The turntable between a guided vehicle and its drive unit runs on greased balls. It has two ring-shaped gaps to close, one above the balls and one below, both of the same size.

Take z = 0 at the flat shoulder beside the balls, with z pointing away from them. The inner ring is a 94 mm cylinder there, at least 1.5 mm tall, of which an end chamfer takes up to 0.3 mm, and its shoulder reaches out to 103 mm. The outer ring's bore is 106 mm and runs straight to z = 3.5. There is 5 mm of free height.

The rings turn 185 degrees each way, at up to 325 degrees a second. Warehouse dust lies outside. Fresh grease is pumped in behind the seal, and the old grease has to get out past it. Drag must stay under 1 N m a seal. We need 1,000 a year.

The seal must keep dust out, let grease out and drag little, which calls for one thin lip that points away from the balls. Grease pressure lifts such a lip, while dust from outside slides off it.

The foot fills the corner between shoulder and cylinder: 94 to 99 mm across and 1.5 mm thick, which gives two faces to glue. From there the lip slants outward at about 30 degrees to 106.6 mm. The 106 mm bore bends it back by 0.3 mm a side, enough to follow small run-out. At about 0.85 mm thick it bends easily. The tip ends at z = 2.9, inside the straight part of the bore.

NBR stands up to the grease. The ring is pressed in a simple two-part mould that parts behind the lip's edge, so no flash lies on the line that seals.

The part in CadQuery (millimetres):

```python
"""Slew seal. The lip points away from the balls, so that it sheds dirt and lets old grease out."""

import cadquery as cq

LEAD = 0.5  # the foot's top is smaller in diameter by this
OUTER_BORE = 106
INNER_D = 94
SLEW_SEAL_T, SLEW_SEAL_FOOT_D = 1.5, 99
SLEW_SEAL_LIP, LIP_RISE, LIP_T, LIP_TIP = 0.3, 2.2, 1, (1, 0.7)  # a slanted lip, which the outer ring's bore bends back by the first size

LIP_D = OUTER_BORE + 2 * SLEW_SEAL_LIP
SLEW_SEAL = [  # (diameter, z)
    (INNER_D, 0),
    (SLEW_SEAL_FOOT_D, 0),
    (LIP_D, LIP_RISE),
    (LIP_D - LIP_TIP[0], LIP_RISE + LIP_TIP[1]),
    (SLEW_SEAL_FOOT_D, LIP_T),
    (SLEW_SEAL_FOOT_D - LEAD, SLEW_SEAL_T),
    (INNER_D, SLEW_SEAL_T),
]

result = (
    cq.Workplane("XZ")
    .polyline([(d / 2, z) for d, z in SLEW_SEAL])
    .close()
    .revolve(360, (0, 0, 0), (0, 1, 0))
)
```
